The upper run of a rubber track needs support partway along. Two rollers on one fixed axle carry it, one on each side of a post. The belt's smooth inner face passes 46 mm above the axle's centre. Its guide horns hang down between the rollers, as far as 26 mm from the belt's middle, and the belt's edge is at 75 mm. Each roller's inner face stands at 30 mm. It turns on two 6202 bearings (15 x 35 x 11), one in each face. The belt's own weight, about 23 N on the pair, is multiplied by bumps; it moves at up to 1.1 m/s through mud and water. 600 rollers a year.

So light a load doesn't need steel. Acetal (POM-C) can't rust, needs no paint and runs quietly against rubber, and at 1.1 m/s the roller makes only about 4 turns a second.

The belt's height fixes the diameter at 92 mm. I make it 38 mm wide, which ends at 68 mm from the belt's middle, 7 mm inside its edge. The rims have 3 mm chamfers so that a wandering horn slides off instead of catching.

Each face has a bearing seat 11 mm deep, with a 30 mm bore between them. That leaves a shoulder 16 mm long against which both outer rings rest. The seats are turned to 34.8 mm, 0.2 under the bearing, because acetal yields and a steel fit would soon be loose.

In nylon PA6 that press wouldn't last. PA6 takes up water and grows, by about 0.6% even in ordinary air and by more in wet mud; 0.6% opens a 35 mm seat by 0.2 mm, and the bearings come loose. Soaked, acetal grows only about 0.3%, or 0.1 mm here. That would still undo a press of 0.08 mm, but leaves 0.1 mm of the 0.2 mm press.

At 600 a year it is turned from rod. A moulding this thick would sink and need a tool.

The part in build123d (millimetres):

```python
"""Carrier roller. The axle lies along z; z = 0 is the roller's own middle, 49 mm from the belt's middle."""

from build123d import *

LEAD_IN = 0.5
SEAT_PRESS, ACETAL_PRESS = 0.02, 0.2  # a bearing's seat in metal (N7) and in acetal, which grows 0.1 here when soaked
ROLLER_BEARING = (15, 35, 11, 21.4)
CARRIER_D = 92
CARRIER_W = 38


def both_ends(half):
    """A half section that is alike at both ends, from its half above z = 0."""
    return half + [(d, -z) for d, z in half[::-1]]


def bore_mouth(diameter, z):
    return [(diameter + 2 * LEAD_IN, z), (diameter, z - LEAD_IN)]


def bearing_bore(width, bearing, through, tight=SEAT_PRESS):
    """The half section of a hub's bore with a bearing seat at its end, from the mouth inward."""
    seat, floor = bearing[1] - tight, width / 2 - bearing[2]
    return [*bore_mouth(seat, width / 2), (seat, floor), (through, floor)]


CARRIER_BORE = 30
outline = both_ends([(CARRIER_D, CARRIER_W / 2 - 3), (CARRIER_D - 6, CARRIER_W / 2), *bearing_bore(CARRIER_W, ROLLER_BEARING, CARRIER_BORE, ACETAL_PRESS)])

with BuildPart() as piece:
    with BuildSketch(Plane.XZ):
        Polygon(*[(d / 2, z) for d, z in outline], align=None)
    revolve(axis=Axis.Z)

result = piece.part
```
